Four of these press the glass plates of an electrophoresis cell onto a sponge gasket, and each must move clear of the glass without coming off. Seen from an M8 stud fixed in the tank's end block, the block's face runs 24 mm outward, the last 2 mm rounded off; the glass begins 13 mm inward, give or take 1.5, its outer face 9.85 mm above the block when sealed, give or take 0.4, and 11.6 mm when slack; and a 5 mm pin stands 9 mm out of the block, 18 mm outward and 12 mm to one side. A knob with a bearing face 17.5 mm across pushes along the stud with up to 375 N, only the outer 20 mm of the glass may be pressed, the block is 60 mm high, and buffer splashes are usual; 1,200 a year.

The glass varies in thickness, so the plate must rock. I give it a heel 10 mm wide that bears on the block, while the toe bears on the glass and the knob pushes between them. It is milled from acrylic, 54 x 60 mm and 8 thick, with the heel 9.85 high.

A slot 8.2 wide lets it slide 20 mm outward, which takes the toe 3 mm past the glass, or 1.5 at worst. A groove 5.2 wide rides on the pin and keeps the plate square within 0.64 degrees.

Beside the heel lies a ledge 0.3 mm lower. It carries the plate when the heel has slid off the block, and it lands if the knob is overtightened. Its inside corners have a radius of 8.5 mm for the cutter.

With glass of nominal thickness the heel bears on 8 mm of flat face, and the toe takes about 46% of 375 N. The weakest section lies beside the slot, just past the ledge and 17.5 mm from the toe's middle, and sees about 5.4 MPa.

CAD program (build123d, mm):

```python
"""Clamp plate. Origin on the stud at the outer face; the heel at +x bears on the end block, the toe on the glass."""

from build123d import *

GEL_T = 1
GLASS_T = 4
BOND = 0.05  # the epoxy's share of the glass sandwich's thickness
SANDWICH_T = 2 * GLASS_T + GEL_T + BOND
TANK_L = 414
SEAL_GAP = 0.8
EDGE = 0.5
CLAMP_L, CLAMP_H, CLAMP_T, CLAMP_R = 54, 60, 8, 1.5
HEEL_W, HEEL_H = 10, SANDWICH_T + SEAL_GAP  # the plate rocks on its heel, so the knob takes up the glass's tolerance
LEDGE_L, LEDGE_H, LEDGE_R, LEDGE_DROP = 28, 40, 8.5, 0.3  # bears the opened plate, and lands if the knob is overtightened
GUIDE_X = 201
GUIDE_Z = 12
GUIDE_W = 5.2
STUD_X = 183
SLOT_W, CLAMP_TRAVEL = 8.2, 20
HEEL_END = TANK_L / 2 - STUD_X

at_end = (Align.MAX, Align.CENTER)
with BuildPart() as p:
    with BuildSketch() as face, Locations((HEEL_END, 0)):
        RectangleRounded(CLAMP_L, CLAMP_H, CLAMP_R, align=at_end)
    extrude(amount=CLAMP_T)
    with BuildSketch(Plane.XY.offset(CLAMP_T)) as foot:
        with Locations((HEEL_END, 0)):
            Rectangle(HEEL_W, CLAMP_H, align=at_end)
            Rectangle(LEDGE_L, LEDGE_H, align=at_end)
        fillet(foot.vertices().group_by(Axis.X)[1].sort_by(Axis.Y)[1:3], LEDGE_R)
        add(face.sketch, mode=Mode.INTERSECT)
        with Locations((GUIDE_X - STUD_X + GUIDE_W / 2 + EDGE, GUIDE_Z)):
            SlotOverall(CLAMP_L, GUIDE_W, align=at_end, mode=Mode.SUBTRACT)
    extrude(amount=HEEL_H)
    with Locations((HEEL_END - HEEL_W, 0, CLAMP_T + HEEL_H)):
        Box(CLAMP_L, CLAMP_H, LEDGE_DROP, align=(*at_end, Align.MAX), mode=Mode.SUBTRACT)
    with BuildSketch(), Locations((-CLAMP_TRAVEL / 2, 0)):
        SlotCenterToCenter(CLAMP_TRAVEL, SLOT_W)
    extrude(amount=CLAMP_T + HEEL_H, mode=Mode.SUBTRACT)

result = p.part
```
